Shelf for the flight electronics on top of a mapping drone, 22 mm above its frame. Datum: frame centre, x to the right, y to the rear.

- Stands on M3 spacers at (±100, ±92) and M3 posts at (±33, 100).
- Autopilot, 38 g, floats on four rubber dampers at (±54, 8) and (±54, −28). Each is pulled through a 5 mm hole and grips a 3 mm sheet.
- The autopilot's leads drop through the shelf at y = 23 and 29, anywhere within x = ±35.
- A radio, 78 × 38 mm and 24 g, lies centred on (0, −68). Its leads come up at x = −49, y = −78 to −58.
- Heavy battery leads run just underneath; a chafed one must not short on the shelf.
- Outdoors, damp mornings, no rain. 40 a year. Keep it light.

The shelf carries about 60 g of electronics, so strength hardly matters; insulation and weight do. Phenolic laminate cannot short a chafed battery lead, and at about 185 g it weighs half of what the same sheet would in aluminium. The dampers fix the thickness at 3 mm.

A router cuts everything from flat sheet in one set-up. The outline is 216 × 212 mm, just enough to leave 8 mm from the corner screws to the sides, with the corners cut off about 7 mm from those screws.

One window, 84 × 16 mm, spans y = 18 to 34 and takes both rows of autopilot leads; a second, 10 × 32 mm, serves the radio. Their corners have a 3 mm radius, which a cutter leaves by itself and which is kinder to the leads.

CAD program (FreeCAD, mm):

```python
"""Deck."""

import FreeCAD as App
import Part
from FreeCAD import Vector

PLATE = 3  # thickness
CLEAR = {2: 2.4, 3: 3.4, 4: 4.5}  # clearance holes
DECK_POST, DECK_PROPS = (100, 92), [(33, 100), (-33, 100)]
DECK_EDGE = [(108, 94), (96, 106)]
DECK_WINDOW = (0, 26, 84, 16)  # x, y, width, length, for the autopilot's leads
TRAY_Y = -10
DAMPER_AT = (54, 18)
DAMPER_NECK = 5
RADIO_Y = -68
RADIO_SLOT = (-49, RADIO_Y, 10, 32)


def four(x, y):
    return [(x, y), (-x, y), (-x, -y), (x, -y)]


def both(points):
    """Points and their mirror images across the x axis, in order round an outline."""
    return [*points, *[(x, -y) for x, y in reversed(points)]]


def all_round(quarter):
    return both([*quarter, *[(-x, y) for x, y in reversed(quarter)]])


def outline(points, radius):
    wire = Part.makePolygon([Vector(x, y, 0) for x, y in [*points, points[0]]])
    solid = Part.Face(wire).extrude(Vector(0, 0, PLATE))
    corners = [e for e in solid.Edges if e.BoundBox.ZLength > PLATE / 2]
    return solid.makeFillet(radius, corners)


def holes(points, d):
    return [Part.makeCylinder(d / 2, PLATE, Vector(x, y, 0)) for x, y in points]


def windows(points, width, length, radius=6):
    window = outline(four(width / 2, length / 2), radius)
    return [window.translated(Vector(x, y, 0)) for x, y in points]


DAMPERS = [(x, TRAY_Y + y) for x, y in four(*DAMPER_AT)]

part = outline(all_round(DECK_EDGE), 8)
cuts = []
for x, y, width, length in (DECK_WINDOW, RADIO_SLOT):
    cuts += windows([(x, y)], width, length, 3)
cuts += holes([*four(*DECK_POST), *DECK_PROPS], CLEAR[3])
cuts += holes(DAMPERS, DAMPER_NECK)

result = part.cut(cuts)
Part.show(result)
```
